- An upright that holds a fold-mirror housing in front of a laser's output optics, on a carriage that accelerates at 5 m/s².
- Datum: the beam's axis at the front face; x right, y back, z up.
- Shelf below: top at z -43. M5 x 25 screws come up through its 15 mm at x ±30, y 11; 4 mm pins at x -48 and 40, y 11.
- Mirror housing in front: flat against y 0, about 1.6 kg, with its centre some 45 mm forward. M5 x 20 screws through 11 mm ears at x -49.5 and 40.5, z -19 and 14; 4 mm pins at the same x, z -2.
- Behind: a beam expander, 32 mm in diameter at its front, begins at y 24. A foam dust ring, 32 outside and 18 inside, bridges the gap.
- The mirror must return to its aim after removal.
- Annual need: 60.

The mirror's aim depends on this upright, so stiffness and repeatable seating decide it. The load itself is small: 16 N at 45 mm is 0.7 N m.

I mill a plain 6061 block, 107 wide, 69 high and 20 thick, in two set-ups. It is then tumbled and anodised. The width puts 8.5 mm of metal outside the housing's screw centres on both sides. The 20 mm thickness takes their threads, 10.5 deep, without breaking through. It also ends the block 4 mm short of the expander, which the foam ring closes.

The beam passes an 18 mm hole, the same as the ring's bore. Two M5 threads in the foot are 11.5 deep for the screws from below.

Each joint has two reamed 4 mm pin holes near the ends of the block, about 90 mm apart. They are drilled 3.8 on the mill and reamed at assembly, after anodising, through the shelf and through the housing's ears, with the screws tight. Reamed singly, the holes would not match closely enough for two round pins. Block, shelf and housing then stay together as a set. The screws only clamp, and the pins bring the mirror back to its place.

CAD program (build123d, mm):

```python
"""Optics bulkhead."""

import functools
import math
from typing import NamedTuple
from build123d import *

Y = Vector(0, 1, 0)
Z = Vector(0, 0, 1)
ORIGIN = (0, 0, 0)
CUT = Mode.SUBTRACT
piece = functools.cache
PITCH = {3: 0.5, 4: 0.7, 5: 0.8, 6: 1, 8: 1.25, 16: 2}
TAP_DRILL = {3: 2.5, 4: 3.3, 5: 4.2, 6: 5, 8: 6.8, 16: 14}


def point(place, at):
    return (place * Pos(*at)).position


def heading(place, way):
    return point(place, way) - place.position


class Screws(NamedTuple):
    """Like screws or dowels. Their points lie on the face where the thread begins; they go in along way."""

    d: int
    length: int
    grip: float
    points: list
    way: Vector
    sunk: float = 0
    kind: str = "Cap screw"
    lock: bool = False  # pre-coated with thread lock

    def moved(self, *places):
        return self._replace(points=[point(place, p) for place in places for p in self.points], way=heading(places[0], self.way))

    def within(self, place):
        return self.moved(place.inverse())

    def back(self, distance):
        return [Vector(p) - self.way * distance for p in self.points]


def grid(xs, ys, zs):
    return [(x, y, z) for x in xs for y in ys for z in zs]


def small_dowels(points, way, sunk=0):
    """They are driven in through the near piece, once its screws are in."""
    return Screws(4, 16, 8, points, way, sunk, "Small dowel")


def both(size):
    return -size, size


SHELF_Z = 266
SHELF = ((64, 361), (-63, 398), 15)
SHELF_TOP = SHELF_Z + SHELF[2]
FOLD_X = 128
FOLD_Y = -119
UPPER_FOLD_Z = 324
UPPER_FOLD = Pos(FOLD_X, FOLD_Y, UPPER_FOLD_Z)
UPPER_HOUSING = ((-42, 33), (-36, 54), (-30, 56))
EAR = (15, 11)
BEAM_HOLE = 18
UPPER_SCREWS = Screws(5, 20, EAR[1], grid((-49.5, 40.5), [UPPER_HOUSING[1][1]], (-19, 14)), Y)
UPPER_DOWELS = small_dowels(grid((-49.5, 40.5), [UPPER_HOUSING[1][1]], [-2]), Y, 3)
BULKHEAD = ((-58, 49), 20, 26)  # width, thickness, height above the beam
BULKHEAD_AT = UPPER_FOLD * Pos(0, UPPER_HOUSING[1][1], 0)
BEAM_HEIGHT = UPPER_FOLD_Z - SHELF_TOP
BULKHEAD_SCREWS = Screws(5, 25, SHELF[2], grid(both(30), [11], [-BEAM_HEIGHT]), Z)
BULKHEAD_DOWELS = small_dowels(grid((-48, 40), [11], [-BEAM_HEIGHT]), Z, 7)


def block(x, y, z, mode=Mode.ADD):
    with Locations(tuple(sum(span) / 2 for span in (x, y, z))):
        Box(*(abs(span[1] - span[0]) for span in (x, y, z)), mode=mode)


def rods(d, points, way, length, mode=Mode.ADD):
    with Locations(*[Plane(Vector(p), z_dir=way).location for p in points]):
        Cylinder(d / 2, length, align=(Align.CENTER, Align.CENTER, Align.MIN), mode=mode)


def holes(d, points, way, depth):
    rods(d, points, way, depth, CUT)


def thread_depth(screws):
    return math.ceil(2 * (screws.length - screws.grip + 1.5 * PITCH[screws.d])) / 2


def tapped(*groups, through=0):
    """Tapped holes: through a wall, or blind with the drill two pitches deeper than the thread."""
    for screws in groups:
        holes(screws.d, screws.points, screws.way, through or thread_depth(screws))
        if not through:
            holes(TAP_DRILL[screws.d], screws.points, screws.way, thread_depth(screws) + 2 * PITCH[screws.d])


def reamed(dowels, side=1, through=0):
    """H7 dowel holes, in the piece beyond the joint (side 1) or before it (-1)."""
    depth = 1 + (dowels.length - dowels.grip if side > 0 else dowels.grip)
    holes(dowels.d, dowels.points, dowels.way * side, through or depth)
    if not through:
        holes(dowels.d - 0.2, dowels.points, dowels.way * side, depth + 1)


@piece
def make_optics_bulkhead():
    with BuildPart() as bulkhead:
        block(BULKHEAD[0], (0, BULKHEAD[1]), (-BEAM_HEIGHT, BULKHEAD[2]))
        holes(BEAM_HOLE, [ORIGIN], Y, BULKHEAD[1])
        tapped(BULKHEAD_SCREWS, UPPER_SCREWS.moved(UPPER_FOLD).within(BULKHEAD_AT))
        reamed(BULKHEAD_DOWELS)
        reamed(UPPER_DOWELS.moved(UPPER_FOLD).within(BULKHEAD_AT))
    return bulkhead.part


result = make_optics_bulkhead()
```
